- Stiffens a low steel stand for beams against tipping as the crane sets one down.
- The stand's spine is an upright web, 10 thick and 420 high. At this part's station it has a slot 10.4 wide, from 210 up to its top edge.
- Below: a foot plate, 300 across the web. Above: a top plate 150 across it, its underside 420 over the foot plate.
- Load on this part: 2.5 kN down and 0.75 kN sideways, 467 above the foot plate.
- People walk and handle chains beside it.
- 1,200 a year, welded by hand without a jig if possible.

A trapezium fits the two widths it joins: 280 at the foot, inside the 300 plate, and 153 under the top. The side push gives 0.75 × 467 = 350 N m at the foot, only about 3 MPa over a 280 × 10 section, so strength sets nothing here. The plate is 10 mm S235 like the web, so both nest on one sheet.

The lower half has a slot 10.4 wide and 210 high. It drops over the web, whose own slot takes the rib's upper half. The two hold each other upright and in place for welding without a jig, and both remain single pieces.

Laser cutting gives outline and slot in one pass. The outer edges are broken 0.3 mm, since hands and slings touch them; the slot is left sharp.

CAD program (CadQuery, mm):

```python
"""Trestle rib."""

import cadquery as cq

EDGE = 0.3  # cut edges that a hand meets are broken: blanks on the deburring brush, milled faces with a chamfer mill
TRESTLE_H = 440
TRESTLE_T = 10
TRESTLE_LOW_W = 280
TRESTLE_TOP_W = 150
SLOT = 10.4
WEB_H = TRESTLE_H - 2 * TRESTLE_T


def cheek(height):
    """The trapezium of the trestle's ribs and ends, up to that height over the foot."""
    half = TRESTLE_LOW_W / 2 - (TRESTLE_LOW_W - TRESTLE_TOP_W) / 2 * height / (WEB_H + TRESTLE_T)
    return [(-half, height), (-TRESTLE_LOW_W / 2, 0), (TRESTLE_LOW_W / 2, 0), (half, height)]


slot = cq.Workplane("XY").center(0, WEB_H / 4).rect(SLOT, WEB_H / 2).extrude(TRESTLE_T)

rib = (
    cq.Workplane("XY")
    .polyline(cheek(WEB_H))
    .close()
    .extrude(TRESTLE_T)
    .faces("|Z")
    .edges()
    .chamfer(EDGE)
    .cut(slot)
)

result = rib
```
